- Job: carry current from an AA cell's plus nub to a lead that a child twists on by hand.
- Mount: a plastic end wall, about 1.25 mm thick at the cell's axis. An open-topped slot there has a 3.8 mm round seat below a 3.5 mm throat.
- Datum: the wall's inner face, on the cell's axis. The nub, 5.1 mm across, stands 1.8 to 2.3 mm away; a spring behind the cell pushes it this way.
- Inside, cell stops begin 5 mm each side of the axis.
- Outside, a finger works a switch knob 5.7 mm from the wall, so keep that space clear.
- Lead: 1.2 mm over its insulation.
- Current: 0.45 A rated, 1.25 A for a moment.
- Quantity: 100,000 a year.

One piece of 0.5 mm spring wire does the holding, the pressing and the connecting, so there is nothing to rivet or solder. It is coiled and nickel plated.

The neck is 3.7 mm across: it snaps through the 3.5 mm throat and sits in the 3.8 mm seat. Larger coils on both sides leave a 1.0 mm gap for the 1.25 mm wall, so they pinch it.

Toward the cell the wire forms a cone, 2.9 mm long when free: three half turns that rise 0.8 mm each, and the wire's own 0.5 mm. The model shows it unsprung, with its base 0.2 mm inside the wall's face; in place the base lies on that face, and the nub squeezes the cone 0.6 to 1.1 mm. At about 1.8 N/mm (Gd⁴/8D³n over one and a half turns) that gives up to 2.0 N. The cone's coils can nest inside each other, so it fits the short space.

The eye for the lead lies flat along the wall and stands only about 1 mm out from it, clear of the finger.

The model, in build123d:

```python
"""Plus contact."""

import math
from functools import cache
from build123d import *

CRADLE_FRONT = -35.3
CELL_L = 50.3
CELL_REAR = 17.3
WIRE_D, EYE_R, EYE_ANGLE = 0.5, 2, 300
PLUS_PRELOAD = 0.4
OUTER_COIL_R, NECK_COIL_R, BASE_COIL_R, TIP_COIL_R = 2.6, 1.6, 4, 1.9
COIL_SEAT, COIL_RISE, NECK_TURNS = 0.05, 0.3, 5  # the coil that lies on the wall's inner face, and the close ones in its slot
PLUS_OUTER_TURNS = 2
PLUS_EYE_TURN = 180


def polar(radius, angle, origin=(0, 0)):
    return origin[0] + radius * math.cos(math.radians(angle)), origin[1] + radius * math.sin(math.radians(angle))


def contact_turns(outer_turns, length, cone_turns):
    """The outer coils and the cone's base pinch the end wall, the neck between them lies in its slot, and the cone presses on the cell."""
    rise = (length - WIRE_D / 2 - COIL_SEAT) / cone_turns
    step = (BASE_COIL_R - TIP_COIL_R) / cone_turns
    return [
        *[(OUTER_COIL_R, COIL_RISE)] * outer_turns,
        ((OUTER_COIL_R + NECK_COIL_R) / 2, 0),
        *[(NECK_COIL_R, COIL_RISE)] * NECK_TURNS,
        ((NECK_COIL_R + BASE_COIL_R) / 2, 0),
        (BASE_COIL_R, 0),
        *[(BASE_COIL_R - (k + 0.5) * step, rise) for k in range(cone_turns)],
        (TIP_COIL_R, 0),
    ]


def eye_plane(outer_turns, turn):
    """Its origin is the eye's centre; the wire leaves the eye on its +x, and runs into the first coil."""
    start = Vector(OUTER_COIL_R, 0, COIL_SEAT - COIL_RISE * (outer_turns + NECK_TURNS))
    across, up = polar(1, turn)
    return Plane(origin=start - EYE_R * Vector(across, 0, up), x_dir=(across, 0, up), z_dir=(-up, 0, across))


PLUS_TURNS = contact_turns(PLUS_OUTER_TURNS, CELL_REAR - CELL_L - CRADLE_FRONT + PLUS_PRELOAD, 3)
PLUS_EYE = eye_plane(PLUS_OUTER_TURNS, PLUS_EYE_TURN)


def contact(turns, eye):
    """Coiled about z toward the cell, with z = 0 on the end wall's inner face; the lead is twisted onto the eye."""
    points = [eye.from_local_coords(polar(EYE_R, -EYE_ANGLE * k / 8)) for k in range(8, 0, -1)]
    x, z, way = OUTER_COIL_R, eye.from_local_coords((EYE_R, 0)).Z, 1
    for radius, rise in turns:
        points += [(*polar(way * radius, 45 * k, (x - way * radius, 0)), z + rise * k / 4) for k in range(4)]
        x, z, way = x - 2 * way * radius, z + rise, -way
    with BuildPart() as spring:
        with BuildLine():
            wire = Spline(*points, (x, 0, z))
        with BuildSketch(Plane(origin=wire @ 0, z_dir=wire % 0)):
            Circle(WIRE_D / 2)
        sweep(is_frenet=True)
    return spring.part


@cache
def make_plus_contact():
    return contact(PLUS_TURNS, PLUS_EYE)


result = make_plus_contact()
```
